The tilting block of a robot's wrist sits in a fork, carries the tool's bearing cartridge and holds a bevel gear pair in oil.

Datum: where bend axis (y) and tool axis (x, forward) cross.
- Fork: cheeks at y ±34; back wall at x −39, sloping back above and below to x −80 at z ±70; swing ±120°.
- Hub at y +32: 28 mm spigot, 2 long; six M6 at radius 19, from 60° to 300° off x in 48° steps. It brings 120 N·m peak.
- Trunnion at y −32: 35 mm spigot, 3 long; four M4 on a 42 mm circle, at 45°.
- A shaft runs along y from trunnion to hub: a 34.3 mm gear from y −28 to −16, then a 14 mm tail.
- Cartridge, seated at x 64: 55 mm spigot back to x 25; four M5 at y, z ±24.5; an O-ring of 2 mm cord. Behind it turns a 53 mm gear, back to x 9.
- 400 a year.

The cartridge's bore and the fork's gap squeeze this block from inside and outside. At 64 mm wide it has 2 mm of air to each cheek, and the 55 mm bore leaves side walls of only 4.5 mm, and less where recesses cut into them. With threads in such walls I choose ductile iron over aluminium. Continuously cast bar is dense enough to hold oil, and at 400 a year milling it saves a pattern.

The rear is a half round of 32 mm radius about the bend axis, so it stays 7 mm off the fork's back wall at every angle. At full swing the front corners pass the wall's slopes by 2 mm.

The front bore goes down to x 8, just past the gear. On the trunnion's side the 35 mm seat is simply carried on to 18 mm deep, and so becomes the smaller gear's room. A 20 mm hole lets the tail through. The hub's six screws share 120 / 0.019 = 6.3 kN. A step 60 mm across and 1.5 mm deep holds the O-ring at the cartridge's face.

CAD program (build123d, mm):

```python
"""Tilt housing."""

import math
from collections import namedtuple
from functools import cache
from build123d import *

X = Vector(1, 0, 0)
Y = Vector(0, 1, 0)
Holes = namedtuple("Holes", "points out d depth kind cored pitch", defaults=("drill", 0, 0))
Pocket = namedtuple("Pocket", "low high out r", defaults=(0,))
Groove = namedtuple("Groove", "d start width")


def polar(r, angle):
    return r * math.cos(math.radians(angle)), r * math.sin(math.radians(angle))


def on(point, way, turn=0):
    """A place whose z runs along way."""
    way = Vector(way).normalized()
    across = Y if abs(way.X) > 0.99 else (X - way * way.X).normalized()
    return Plane(point, across, way).location * Rot(0, 0, turn)


def ring(centre, way, d, count, first=0):
    """The points of a bolt circle."""
    return [(on(centre, way) * Pos(*polar(d / 2, first + 360 * k / count))).position for k in range(count)]


LEAD_IN = 0.5
PITCH = {3: 0.5, 4: 0.7, 5: 0.8, 6: 1, 8: 1.25, 10: 1.5, 12: 1.75, 16: 2}


def ring_step(point, out, bore, cored):
    """The step for an O-ring between two faces, which squeezes it by a quarter."""
    return Holes([Vector(point)], out, bore + 2 * CORD, 0.75 * CORD, "sunk", cored)


RING_FLARE = 0.7
CORD = 2
TILT_HALF, TILT_R, TILT_FRONT, TILT_BORE, TILT_FLOOR = 32, 32, 64, 55, 8
HUB_SPIGOT, TRUNNION_SPIGOT = 28, 35
HUB_BOLTS, TRUNNION_BOLTS = [polar(19, 60 + 48 * k) for k in range(6)], (42, 4, 4)  # the hub's screws leave a gap beside the flange wheel
HUB_TAPS = Holes([(x, TILT_HALF, z) for x, z in HUB_BOLTS], Y, 6, 14, "tap")
TRUNNION_TAPS = Holes(ring(-Y * TILT_HALF, Y, *TRUNNION_BOLTS[:2], 45), -Y, 4, 8, "tap")
CAP_SCREWS = [(y, z) for y in (-24.5, 24.5) for z in (-24.5, 24.5)]
FLANGE_CAP_TAPS = Holes([(TILT_FRONT, y, z) for y, z in CAP_SCREWS], X, 5, 12, "tap")
CAP_RING = TILT_BORE + 1
TILT_CUTS = [ring_step(X * TILT_FRONT, X, CAP_RING, 0), Holes([X * (TILT_FRONT - 0.75 * CORD)], X, TILT_BORE, TILT_FRONT - 0.75 * CORD - TILT_FLOOR, "seat"), FLANGE_CAP_TAPS,
             Holes([Y * TILT_HALF], Y, HUB_SPIGOT, 3, "seat"), Holes([Y * (TILT_HALF - 3)], Y, 20, 44), HUB_TAPS,
             Holes([-Y * TILT_HALF], -Y, TRUNNION_SPIGOT, 18, "seat"), TRUNNION_TAPS]


def oblong(plane, u0, u1, v0, v1, r):
    with BuildSketch(plane) as sketch:
        with Locations(((u0 + u1) / 2, (v0 + v1) / 2)):
            RectangleRounded(u1 - u0, v1 - v0, r) if r else Rectangle(u1 - u0, v1 - v0)
    return sketch.sketch


def outline(plane, corners, r=0):
    with BuildSketch(plane) as sketch:
        with BuildLine():
            Polyline(*corners, close=True)
        make_face()
        if r:
            fillet(sketch.vertices(), r)
    return sketch.sketch


def spun(corners, place=Location(), mode=Mode.ADD):
    """A body of revolution through corners (diameter, z)."""
    revolve(place * outline(Plane.XZ, [(d / 2, z) for d, z in corners]), place.z_axis, mode=mode)


def machine(*cuts):
    """Takes holes, pockets and grooves out of the part that is being built."""
    for cut in cuts:
        if isinstance(cut, Groove):
            spun([(cut.d, cut.start), (cut.d + 12, cut.start), (cut.d + 12, cut.start + cut.width), (cut.d, cut.start + cut.width)], mode=Mode.SUBTRACT)
            continue
        if isinstance(cut, Pocket):
            plane = Plane(on((0, 0, 0), cut.out))
            (u0, u1), (v0, v1), (w0, w1) = map(sorted, zip(*(plane.to_local_coords(Vector(p)) for p in (cut.low, cut.high))))
            extrude(oblong(plane.offset(w0), u0, u1, v0, v1, cut.r), w1 - w0, mode=Mode.SUBTRACT)
            continue
        d, depth = cut.d, cut.depth
        corners = [(d, 0), (d, depth)]
        if cut.kind == "tap":
            corners += [(d - PITCH[d], depth), (d - PITCH[d], depth + 2 * PITCH[d])]
        elif cut.kind == "seat":
            corners[:1] = [(d + 2 * LEAD_IN, 0), (d, LEAD_IN)]
        elif cut.kind == "lead":
            corners[0] = (d + 2 * RING_FLARE, 0)
        elif cut.kind == "countersink":
            corners = [(d, 0), (d - 2 * depth, depth)]
        with BuildPart(mode=Mode.PRIVATE) as cutter:
            spun([(left := cut.cored * (cut.kind == "ring"), 0), *corners, (left, corners[-1][1])])
        with Locations(*(on(p, -cut.out) for p in cut.points)):
            add(cutter.part, mode=Mode.SUBTRACT)


def tilt_plan():
    with BuildSketch(Plane.XZ) as plan:
        with BuildLine():
            Polyline((0, -TILT_R), (TILT_FRONT, -TILT_R), (TILT_FRONT, TILT_R), (0, TILT_R))
            ThreePointArc((0, TILT_R), (-TILT_R, 0), (0, -TILT_R))
        make_face()
    return plan.sketch


@cache
def make_tilt_housing():
    with BuildPart() as part:
        extrude(tilt_plan(), TILT_HALF, both=True)
        machine(*TILT_CUTS)
    return part.part


result = make_tilt_housing()
```
